A bench supply that draws about 200 W for up to 24 hours isolates its output with a toroidal transformer, and this is the transformer's magnetic core, for mains of 210 to 250 V at 50 or 60 Hz on an 820-turn primary. Windings and tape will add 12.8 mm all round inside the eye, 6.4 mm round the outside and 9.6 mm on each end; resin then fills the eye round an M6 bolt, whose 25 mm washer must lie within the wound eye. Measured from the bolt's axis, the edges of two circuit boards pass at 64 mm, there is 109 mm of height above the deck, the core may weigh 1.8 kg, the room is at 0 to 40 °C, and 2,000 cores are needed a year.

Flux sets the iron section, and the windings set the hole. I wind the ring from 0.3 mm grain-oriented strip, so the flux follows the grain all the way round and crosses no gap. Annealing then removes the stress of winding, and an epoxy coat insulates the ring's edges from the primary's enamelled wire.

The ring is 58 mm inside, 100 mm outside and 42 mm high, a section of 21 × 42 = 882 mm². The worst case is 250 V at 50 Hz: 250 / (4.44 × 50 × 820 × 0.000882) = 1.56 T. I allow 1.7 T, so the strip may fill as little as 92% of the section.

Once wound, the eye is 58 - 25.6 = 32.4 mm across, which takes the 25 mm washer. The outside grows to 112.8 mm, or 56.4 mm from the axis, and clears the boards by 7.6 mm. The weight is 219 cm³ × 7.65 g/cm³ = 1.7 kg, within the limit.

The model, in CadQuery:

```python
"""Transformer core."""

import cadquery as cq

CORE_ID, CORE_OD, CORE_H = 58, 100, 42


core = cq.Workplane("XY").circle(CORE_OD / 2).circle(CORE_ID / 2).extrude(CORE_H / 2, both=True)

result = core
```
